- Seals and guides four power wires as they leave a servo motor.
- Datum: the underside of a cover's 2 mm roof, at the middle of its 19 x 8 mm window; up is positive.
- Wires: 2.2 mm diameter, at x = -6, -2, 2 and 6.
- The frame's top lies at -8 mm. The first three wires rise through a slot in it, 12.4 x 5 mm, centred on x = -2, whose metal edges must not rub them. The windings' space begins at -12 mm.
- The fourth wire ends in a lug barrel whose top is at -2.5 mm.
- It is fitted from below, before the cover is screwed down; a pull must not draw it out.
- Free height above: 17 mm.
- Splash water outside, about 127 °C at the frame.
- One per motor, 3,000 motors a year.

Heat at the frame rules out common nitrile rubber, so the grommet is moulded in FKM.

Its body is 0.2 mm larger than the window each way and tapers by 1°, so it enters from below and then fits tightly. A lip 1.5 mm wide and thick stays under the roof and stops a pull. It ends 1 mm above the earth lug.

The wire holes are 1.9 mm, and squeeze the 2.2 mm wires for a seal. The body rises 10 mm, which supports the wires where they begin to bend and stays within the free height.

Below the lip, a stem of 12.4 x 5 mm reaches down to -12 mm. It lines the frame's slot and ends where the windings' space begins. It surrounds only the three phase wires; the earth wire drops beside it to its lug.

The part in build123d (millimetres):

```python
"""Lead grommet. Grips the four power wires; its stem lines the frame's slot. Origin: where its lip lies under the cover's roof."""

from build123d import *

DRAFT = 1
GASKET_GAP = 1
COVER_WALL = 2
WIRE_PITCH = 4
LEAD_BOX_HEIGHT = 9
ROOF = GASKET_GAP + LEAD_BOX_HEIGHT - COVER_WALL
LEAD_GROMMET, LEAD_GROMMET_HEIGHT, GROMMET_LIP, GROMMET_GRIP = (19, 8), 10, 1.5, 0.2
WIRE_SLOT_X, WIRE_SLOT, WIRE_SLOT_LENGTH, WIRE_SLOT_DEPTH, WIRE_HOLE = -2, 5, 12.4, 4, 1.9
WIRE_X = {name: WIRE_PITCH * (k - 1.5) for k, name in enumerate(("V", "W", "U", "earth"))}

with BuildPart() as grommet:
    with BuildSketch():
        RectangleRounded(*(side + GROMMET_GRIP for side in LEAD_GROMMET), 1.5)
    extrude(amount=LEAD_GROMMET_HEIGHT, taper=DRAFT)
    with BuildSketch():
        RectangleRounded(*(side + 2 * GROMMET_LIP for side in LEAD_GROMMET), 2)
    extrude(amount=-GROMMET_LIP)
    with BuildSketch(), Locations((WIRE_SLOT_X, 0)):
        SlotOverall(WIRE_SLOT_LENGTH, WIRE_SLOT)
    extrude(amount=-ROOF - WIRE_SLOT_DEPTH, taper=DRAFT / 2)
    with Locations(*[(x, 0) for x in WIRE_X.values()]):
        Hole(WIRE_HOLE / 2)

result = grommet.part
```
